- Keeps the outer ring of a servo motor's front bearing from creeping round in its aluminium seat, which opens by about 0.05 mm when hot.
- Datum: the motor's mounting face, positive inward. Nothing may stand in front of it.
- Bearing: outer ring 52 across, front face at 4.
- Aluminium flange: round bed, 70.4 across, its floor at 4.35. Four M3 threads at radius 30, 90 degrees apart, tightened to 0.7 N m.
- A ring on the shaft, 43 across, turns at 4,000 rpm between 0 and 3. Splash and dust should find little way past it.
- About 100 °C; 12,000 a year.

The part is a stiff flat washer, so I pierce and blank it from 3 mm S355 and plate it with zinc. Its outside is 70 mm, which drops into the 70.4 bed.

It lies on the bearing at 4 while the bed's floor is at 4.35. That 0.35 mm gap means the screws press on the ring and not on the flange. An M3 at 0.7 N m pulls about 0.7 / (0.2 x 0.003) = 1.2 kN, so four give more than 4 kN, and the clamp doesn't depend on the seat's fit.

The bore is 44 mm. It covers the outer ring's face and leaves 0.5 mm round the turning ring, a narrow gap that keeps most splash from the bearing.

The screw holes are countersunk to 6.72 mm, so the heads are flush and the whole plate stays 1 mm behind the mounting face.

The model, in FreeCAD:

```python
"""Bearing retainer. z = 0 is the face on the bearing, 4 behind the motor's mounting face, and z runs outward, toward that face."""

import math
import FreeCAD as App
import Part
from FreeCAD import Vector

RETAINER_ID = 44
RETAINER_OD = 70
RETAINER_T = 3
RETAINER_SCREW_R = 30
M3_CLEAR = 3.4
M3_SINK = 6.72
FLANGE_RIBS = 8


def polar(r, degrees):
    return r * math.cos(math.radians(degrees)), r * math.sin(math.radians(degrees))


RETAINER_SCREWS = [polar(RETAINER_SCREW_R, 180 / FLANGE_RIBS + 90 * k) for k in range(4)]

part = Part.makeCylinder(RETAINER_OD / 2, RETAINER_T)
part = part.cut(Part.makeCylinder(RETAINER_ID / 2, RETAINER_T))
for x, y in RETAINER_SCREWS:
    hole = Part.makeCylinder(M3_CLEAR / 2, RETAINER_T, Vector(x, y, 0))
    sink = Part.makeCone(0, M3_SINK / 2, M3_SINK / 2, Vector(x, y, RETAINER_T - M3_SINK / 2))
    part = part.cut(hole).cut(sink)

result = part
Part.show(result)
```
